- Closes the bearing seat of a vertical lead screw from below, and is the landing for the carriage's upper stop.
- Datum: the roof's underside, on the screw's axis.
- The lower bearing's outer ring, 15 mm across, stands 2.5 mm out of the roof. A shim, nominally 0.2 mm, goes under it, resting on 12.5 to 15 mm diameter. It is chosen in steps of 0.01 mm, to nip the outer rings by 0.01 mm at most.
- The cap must seat on the roof and be centred by that ring.
- Four M3 screws come down through the roof on a 23 mm circle, at 45 degrees to x, and end 4.3 mm below it.
- An 8 mm collar turns inside; the 10 mm screw thread starts 6 mm below the roof.
- Two posts land on the underside at x ±10.5 to ±13.5, 7 mm wide.
- Bearings pull down with 150 N, or 1,100 N in a stall.
- Free radius: 17 mm, as the carriage's sensor flag passes at 17.2 mm at the top of the stroke, but toward the rear the roof is flat only to 15.75 mm and then curves down. 400 a year.

Metal posts strike this piece at up to 1,100 N, and its screws need threads in a few millimetres, so it is turned from 303 stainless.

It is a ring, 32 mm across and 4.5 mm thick. That is enough for the screws' 4.3 mm of thread, and it ends 1.5 mm above the lead screw's own thread. The outside covers the posts' landing, and its 0.3 mm chamfer keeps the rim off the roof's curve.

A 15 mm recess, 2.7 mm deep, takes the shim and the 2.5 mm of bearing. The ring that stands in it centres the cap, so no separate spigot is needed. Below it a lip 1.8 mm thick, with a 12.5 mm bore, carries the shim and clears the turning collar. At 1,100 N the lip shears at 1,100/(π x 15 x 1.8) = 13 MPa.

When the posts land, they push up while the bearings pull down, so a stall largely closes inside the cap and does not load its screws.

CAD program (CadQuery, mm):

```python
"""Bearing cap. Its underside is at z = 0, on the screw's axis; the roof's underside is at z = CAP_T."""

import cadquery as cq

LEAD_IN = 0.3
FOOT_T = 9
COLUMN_H = 109
ROOF_T = 9
COLUMN_TOP = FOOT_T + COLUMN_H
ROOF_Z = COLUMN_TOP - ROOF_T
SCREW_Z = 48
JOURNAL_Z = 58.5
THRUST_D = 15
THRUST_LIP_D = 12.5
CAP_D, CAP_T = 32, 4.5
CAP_SCREW_R, SHIM_T = 11.5, 0.2
CAP_SCREW_D = 3
CAP_Z = ROOF_Z - CAP_T
THRUST_Z = SCREW_Z + JOURNAL_Z
LIP_T = THRUST_Z - SHIM_T - CAP_Z

# The (radius, z) lines of the outside and the bore, with their edges chamfered
outside = [
    (CAP_D / 2 - LEAD_IN, 0),
    (CAP_D / 2, LEAD_IN),
    (CAP_D / 2, CAP_T - LEAD_IN),
    (CAP_D / 2 - LEAD_IN, CAP_T),
]
bore = [
    (THRUST_LIP_D / 2 + LEAD_IN, 0),
    (THRUST_LIP_D / 2, LEAD_IN),
    (THRUST_LIP_D / 2, LIP_T - LEAD_IN),
    (THRUST_LIP_D / 2 + LEAD_IN, LIP_T),
    (THRUST_D / 2, LIP_T),
    (THRUST_D / 2, CAP_T - LEAD_IN),
    (THRUST_D / 2 + LEAD_IN, CAP_T),
]

cap = (
    cq.Workplane("XZ")
    .polyline(outside + bore[::-1])
    .close()
    .revolve(360, (0, 0, 0), (0, 1, 0))
)

# roof screws
cap = (
    cap.faces(">Z")
    .workplane(origin=(0, 0, CAP_T))
    .polarArray(CAP_SCREW_R, 45, 360, 4)
    .hole(CAP_SCREW_D)
)

result = cap
```
